Inside the brush roller of a floor robot runs a stiff core that holds its soft blades. 300,000 are needed a year.

- It spans 150.5 mm between the flanges of two end plugs.
- Each plug has a spigot 8 mm long: 13.9 mm in diameter, with two flats 12.3 mm apart. Both are bonded in, and one brings the drive.
- A soft sleeve, 26.4 mm across outside and at least 3 mm thick, is moulded round the core afterwards under pressure, with a steel mandrel inside. The last 3 mm at each end stay bare.
- Torque: 0.15 N m at most.
- Up to 11 N from the floor, taken at mid-length. It should bend by less than 0.2 mm.
- It gets damp and is washed.

The section is the same from end to end, so an extruded ABS tube cut to 150.5 does the job. A moulded tube of this length would need draft in the bore, and the plugs and the mandrel want it straight.

The outside is 20, which leaves the sleeve 3.2. The bore is 14 with two flats 12.4 apart, 0.1 over the spigots for adhesive. The flats carry the torque even if a bond lets go, and they turn both plugs to the same angle.

That makes the wall 3 at the round parts and 3.8 at the flats. With 11 N in the middle, taking the round bore, the tube bends by 11 x 150.5³ / (48 x 2,200 x 5,970) = 0.06 mm. Torsion is negligible at 0.13 MPa. The mandrel, not the wall, takes the moulding pressure.

CAD program (build123d, mm):

```python
"""Roller core."""

import math
from build123d import *

DRAFT = 0.6
ROLLER_X = (-80, 70.5)
CORE_D = 20


def one(faces):
    return Sketch() + list(faces)


def facing_up(wire):
    face = Face(wire)
    return face if face.normal_at().Z > 0 else Face(face.wrapped.Reversed())


def disc(d, *places):
    return one(Pos(x, y) * Face(Wire.make_circle(d / 2)) for x, y in places or [(0, 0)])


def outline(*corners):
    """A polygon; a third number rounds that corner."""
    face = facing_up(Wire.make_polygon([c[:2] for c in corners]))
    for x, y, *radius in corners:
        if radius and radius[0]:
            face = face.fillet_2d(radius[0], [face.vertices().sort_by_distance((x, y, 0))[0]])
    return one([face])


def rect(x0, x1, y0, y1, r=0):
    return outline((x0, y0, r), (x1, y0, r), (x1, y1, r), (x0, y1, r))


def tile(w, h, *places, r=0):
    return one(Pos(x, y) * Rot(0, 0, sum(turn)) * rect(-w / 2, w / 2, -h / 2, h / 2, r) for x, y, *turn in places or [(0, 0)])


def prism(sketch, z0, z1, draft=DRAFT):
    """The sketch lies at z0, and the solid narrows by the draft toward z1."""
    solids, way = [], math.copysign(1, z1 - z0)
    for face in sketch.faces():
        solid = Solid.extrude(Pos(0, 0, z0) * face, (0, 0, z1 - z0))
        flanks = [f for f in solid.faces() if abs(f.normal_at().Z) < 0.5]
        solids.append(solid.draft(flanks, Plane((0, 0, z0), z_dir=(0, 0, way)), draft) if draft else solid)
    return Part() + solids


def pad(sketch, z0, z1, draft=DRAFT):
    add(prism(sketch, z0, z1, draft))


ROLLER_L = ROLLER_X[1] - ROLLER_X[0]
CORE_BORE = CORE_D - 6


def core_bore(play=0):
    """Its two flats carry the torque."""
    return disc(CORE_BORE - play) & tile(CORE_BORE - 1.6 - play, CORE_D)


with BuildPart() as core:
    pad(disc(CORE_D) - core_bore(), -ROLLER_L / 2, ROLLER_L / 2, 0)

result = core.part
```
